- What it does: surrounds a propeller that steadies a hanging painting cradle, and holds a finger guard at each end.
- Propeller: 533 diameter, up to 5,000 rpm.
- Support: one level strut, 31.75 square, enters from the cradle's side only and ends just past the fan's axis. Its centreline is 64 behind the propeller's rear face. The duct hangs on this strut. A rib 12.7 thick, outside the inboard wall, runs from the front ring to the strut and is welded to both and to the duct, so that the front end doesn't hang on the strut's opening alone.
- Guards: 582 across, screwed on a 569 circle to rings that will be cut to suit the duct. Their wires must stay 80 or more from the blades, and the strut must lie inside the rear guard.
- The cradle's mounting face is 320 from the fan's axis.
- Outdoors, with overspray. Low weight matters, as it hangs far out.
- 60 a year.

A light, round shell is wanted, and 60 a year does not justify a forming tool. I cut a strip of 1.9 mm 5052 by laser, roll it and weld the seam. This alloy rolls and welds well and needs no paint outdoors. The shell weighs about 2 kg.

The outside diameter is 556, so the bore is 552 and the blade tips clear it by 9.6. That leaves room for rolling error and still fits inside the guard screws.

The length is 230. The rear edge lies 23 behind the strut's centreline, so the strut's back face is 7 inside it. The rear edge is also about 87 behind the blades, which keeps the guard's distance.

One square opening, 0.4 larger than the strut, is cut in the inboard wall only. The strut passes through it and is welded there.

CAD program (build123d, mm):

```python
"""Duct.

The fan's level axis is z here: the front edge lies at z = 0, the rear edge above it, and the cradle toward -x.
DUCT_FRONT and STRUT_Y are measured rearward from the centreline of the cradle's front posts.
"""

from build123d import *

GAUGE_14 = 1.9
TUBE_R = 4
DUCT_D = 556
DUCT_FRONT = -10
DUCT_L = 230
STRUT = 31.75
STRUT_Y = 197


def window(size, points, radius, plane=Plane.XY, depth=100):
    """Rounded rectangular openings at points of a plane, so deep to either side of it."""
    with BuildSketch(plane, mode=Mode.PRIVATE) as openings:
        with Locations(*points):
            RectangleRounded(*size, radius)
    extrude(openings.sketch, depth, both=True, mode=Mode.SUBTRACT)


with BuildPart() as duct:
    with BuildSketch():
        Circle(DUCT_D / 2)
        Circle(DUCT_D / 2 - GAUGE_14, mode=Mode.SUBTRACT)
    extrude(amount=DUCT_L)
    window((STRUT + 0.4, STRUT + 0.4), [(0, STRUT_Y - DUCT_FRONT)], TUBE_R, Plane.YZ.offset(-DUCT_D / 2))

result = duct.part
```
